- Job: the sealing part of a vacuum port whose bolt ring turns freely. Two per fitting, 3,000 a year.
- Datum: the seated bolt ring's mating face; depths are from there.
- Bolt ring: pocket 48.3 across, its floor 7.6 ±0.02 deep and flat from 40 across outward. The pocket's mouth is broken by 0.2. The ring slides on from behind by hand, hanging 0.75 off centre and perhaps tilted, and must not jam.
- Tube: 38.1 outside, 34.8 bore, square end 5.3 deep.
- Seal: knife tip 41.9 across, 0.61 to 0.71 deep, 20° outer flank. It bites a copper gasket of 48.13 x 37 x 2.03, half of whose thickness lies below the datum.
- Load: up to 90 kN from the pocket's floor to the knife edge.
- Ultra-high vacuum, baked at 450 °C, no trapped gas.

Height matters most. From back to knife tip it is 6.95 ±0.02, which with the pocket's own tolerance puts the tip 0.61 to 0.69 deep. It is turned from 304 bar, socket first and knife edge last, so that later work can't mark the edge.

The rim is 48.1 across, for 0.1 of play a side. A square-backed rim 5.8 high would measure 48.45 corner to corner and could wedge in the 48.3 pocket. Easing the last 2 mm, by a 0.2 taper and a 0.5 chamfer, brings the longest diagonal down to 48.25. It also gives 1.0 of lead-in against the 0.75 of sag.

The flat left on the back, out to 46.7 across, bears on 456 mm². At 90 kN that is 197 MPa, about the least yield of 304 when cold, so the back may take a slight mark.

The tube enters a 38.3 socket 2.3 deep and is welded from the bore, so the gap round it stays open to air. The floor inside the knife edge is 1.25 deep and clears the gasket.

The model, in CadQuery:

```python
"""Insert. The knife edge of a rotatable flange; z = 0 is the face of its seated ring."""

from math import radians, tan
import cadquery as cq

RECESS_D = 48.3  # centres the CF40 copper gasket
KNIFE_D = 41.9
KNIFE_DEPTH = 0.65
KNIFE_ANGLE = 20
FLOOR_DEPTH = 1.25
BORE_D = 34.9
SOCKET_D = 38.3
SEAT_DEPTH = 5.3
INSERT_PLAY = 0.2  # on the diameter, with room for weld distortion
INSERT_CHAMFER, INSERT_CHAMFER_L = 0.5, 0.8
LEAD_L = 2  # the back of the insert's rim is eased, so that a cocked ring can't wedge on it
LEAD_DROP = 0.2  # a side
POCKET_DEPTH = 7.6
EDGE_BREAK = 0.3
INSERT_D = RECESS_D - INSERT_PLAY
KNIFE_SLOPE = tan(radians(KNIFE_ANGLE))


def flank_z(d):
    """Height of the knife edge's sealing flank at a diameter."""
    return -KNIFE_DEPTH - (d - KNIFE_D) / 2 * KNIFE_SLOPE


def seal_section(outer_d):
    """Half section from the tube seat through the bore and over the knife edge, as (r, z)."""
    return [(SOCKET_D / 2, -SEAT_DEPTH), (BORE_D / 2, -SEAT_DEPTH), (BORE_D / 2, -FLOOR_DEPTH),
            (KNIFE_D / 2, -FLOOR_DEPTH), (KNIFE_D / 2, -KNIFE_DEPTH), (outer_d / 2, flank_z(outer_d))]


def lead_section():
    """Half section of the chamfer and taper that lift a hanging ring onto its insert, as (r, z)."""
    eased = INSERT_D / 2 - LEAD_DROP
    return [(eased - INSERT_CHAMFER, -POCKET_DEPTH), (eased, INSERT_CHAMFER_L - POCKET_DEPTH),
            (INSERT_D / 2, LEAD_L - POCKET_DEPTH)]


section = [(SOCKET_D / 2 + EDGE_BREAK, -POCKET_DEPTH), (SOCKET_D / 2, EDGE_BREAK - POCKET_DEPTH),
           *seal_section(INSERT_D), *reversed(lead_section())]

result = cq.Workplane("XZ").polyline(section).close().revolve(360, (0, 0), (0, 1))
```
